A toothed belt 9 mm wide must be kept from running off either end of a 10 mm wide pulley, 56.5 mm over its teeth, where the belt's back stands 1.3 mm above the tooth tips. The pulley sits on a 5 mm pilot and is clamped to the end of a pinion by four M3 screws on a 10.5 mm circle; whatever lies between or on them is clamped too, and must pass 2.9 N·m by friction. From the shaft's axis the casting's wall is 30.8 mm away at the nearest, and another pulley turns 1.5 mm below this one's lower face; both ends need guiding, so 4,000 pieces a year.

Separate discs let the pulley's teeth be cut straight through, and the same disc serves both ends.

Each is 60 mm across. That stands 1.7 mm above the tooth tips, 0.4 more than the belt's back, and leaves 0.8 mm to the casting. At 1 mm thick it clears the pulley below by 0.5 mm.

The lower disc lies in the torque's path: 2.9 N·m at a radius of 5.25 mm is 550 N of friction. So it must be flat, hard and free of burrs. Stainless 304 sheet, laser-cut and tumbled, gives that with no coating to creep under the screws, and tumbling also takes the edge off where the belt rubs. The bore is 5.1 mm over the pilot, with four 3.4 mm screw holes.

The part in FreeCAD (millimetres):

```python
"""Reduction guide."""

import math
import FreeCAD as App
import Part
from FreeCAD import Vector


def polar(r, angle, x=0.0):
    return x + r * math.cos(math.radians(angle)), r * math.sin(math.radians(angle))


def circle_of(d, count, start=0.0, x=0.0):
    return [polar(d / 2, start + k * 360 / count, x) for k in range(count)]


CLEAR = {3: 3.4, 4: 4.5, 5: 5.5, 6: 6.6}
GUIDE_THICK = 1
REDUCTION_GUIDE_D = 60
PINION_PILOT = 5
PINION_BOLTS = circle_of(10.5, 4, 45)


def rod(d, z0, z1, x=0, y=0):
    return Part.makeCylinder(d / 2, z1 - z0, Vector(x, y, z0))


def ring(outer, inner, length):
    return rod(outer, 0, length).cut(rod(inner, 0, length))


outer = REDUCTION_GUIDE_D
inner = PINION_PILOT + 0.1
screws = PINION_BOLTS

guide = ring(outer, inner, GUIDE_THICK)
guide = guide.cut([rod(CLEAR[3], 0, GUIDE_THICK, x, y) for x, y in screws])

result = guide
Part.show(result)
```
